Job: keep a motor's coils off the stator iron inside the slots. There are 12 slots to a motor and 500 motors a year, so 6,000 pieces.

Radii are from the motor's axis. The teeth are 4.5 mm wide and 30° apart. Their parallel flanks run from radius 19 to 29, where the slot's floor meets them squarely. Under the tooth shoes the slot narrows to a mouth 2.8 mm wide at radius 18. The stack is 70 mm long. At each of its ends every tooth carries a moulded plastic saddle, as wide as the tooth and 3.75 mm high, over which the wire turns. The coils lie on the teeth from radius 20 to 28.5.

A needle lays 0.83 mm wire through the open mouth after this part is in, and every tenth of a millimetre is wanted for copper. Supply is 200 V class, the winding may reach 120 °C, and we want at least 2 mm of surface between wire and iron at the stack's ends. Varnish fixes everything later.

The slot is tight, so the insulation has to be thin and follow the iron everywhere. Polyester film of 0.25 mm does this: it is cut as a strip and folded hot over a form, with bends of 0.25 mm inside radius so that little room is lost in the corners.

The strip covers floor and both flanks. It then turns in under each tooth shoe with a lip about 1.6 mm wide, ending at the edge of the mouth. The wire is thus kept off the shoe as well, while the needle still has 2.5 mm between the two lips.

At 75 mm long, it stands 2.5 mm out of the stack at each end, which gives the surface distance that is asked for. No mould is needed for 6,000 pieces.

The model, in FreeCAD:

```python
"""Slot liner. A strip of film, folded to the slot's floor and flanks, with a lip under each shoe."""

import math

import FreeCAD as App
import Part
from FreeCAD import Vector

STATOR_BORE = 34
SHEET = 0.5
SHEETS = 140
STACK = SHEET * SHEETS
TEETH = 12
TOOTH_WIDE = 4.5
TOOTH_SPAN = (19, 29)  # parallel flanks, from the shoe to the yoke
SLOT_MOUTH = (18, 2.8)  # radius and width, for a winding needle of 2
LINER = 0.25
CREEPAGE = 2.5  # the liners stand so far out of the iron; from coil to iron along their lips it is 2.7


def polar(radius, angle):
    return radius * math.cos(math.radians(angle)), radius * math.sin(math.radians(angle))


HALF_PITCH = 180 / TEETH


def in_slot(radial, beside):
    """A point given from a tooth's middle line, seen from the middle line of the next slot."""
    c, s = polar(1, HALF_PITCH)
    return radial * c + beside * s, beside * c - radial * s


def both_flanks(points):
    """A slot's outline from its lower flank; the last point lies on the middle line."""
    return points + [(x, -y) for x, y in points[-2::-1]]


def slot_floor(radial):
    return radial / polar(1, HALF_PITCH)[0], 0


SLOT = both_flanks([
    (STATOR_BORE / 2 - 1.5, -SLOT_MOUTH[1] / 2), (SLOT_MOUTH[0], -SLOT_MOUTH[1] / 2),
    in_slot(TOOTH_SPAN[0], TOOTH_WIDE / 2), in_slot(TOOTH_SPAN[1], TOOTH_WIDE / 2), slot_floor(TOOTH_SPAN[1]),
])
SHOE = (Vector(*SLOT[2], 0) - Vector(*SLOT[1], 0)).normalize()  # along the underside of a tooth's shoe
LIP_ANGLE = math.degrees(SHOE.getAngle(Vector(*in_slot(1, 0), 0)))
LINER_LONG = STACK + 2 * CREEPAGE
LINER_BEND_R = LINER  # inside


def liner_line(t):
    """So far off the iron: from the slot's mouth under the shoe, along the flank, to the middle of the floor."""
    edge = (SLOT[1][0] - t * SHOE.y, SLOT[1][1] + t * SHOE.x)
    heel = in_slot(TOOTH_SPAN[0] + t * math.tan(math.radians(LIP_ANGLE / 2)), TOOTH_WIDE / 2 + t)
    return [edge, heel, in_slot(TOOTH_SPAN[1] - t, TOOTH_WIDE / 2 + t), slot_floor(TOOTH_SPAN[1] - t)]


def fillet_polyline(points, radius):
    """The edges of an open polyline with all its inner corners rounded."""
    edges = []
    start = points[0]
    for before, corner, after in zip(points, points[1:], points[2:]):
        come = (corner - before).normalize()
        go = (after - corner).normalize()
        half_turn = come.getAngle(go) / 2
        reach = radius * math.tan(half_turn)
        arc_start = corner - come * reach
        arc_middle = corner + (go - come).normalize() * (radius / math.cos(half_turn) - radius)
        arc_end = corner + go * reach
        edges.append(Part.LineSegment(start, arc_start).toShape())
        edges.append(Part.Arc(arc_start, arc_middle, arc_end).toShape())
        start = arc_end
    edges.append(Part.LineSegment(start, points[-1]).toShape())
    return edges


back, front = [[Vector(x, y, 0) for x, y in both_flanks(liner_line(t))] for t in (0, LINER)]
outline = Part.Wire(
    fillet_polyline(back, LINER_BEND_R + LINER)
    + [Part.LineSegment(back[-1], front[-1]).toShape()]
    + fillet_polyline(front[::-1], LINER_BEND_R)
    + [Part.LineSegment(front[0], back[0]).toShape()]
)
liner = Part.Face(outline).extrude(Vector(0, 0, LINER_LONG))

result = liner
Part.show(result)
```
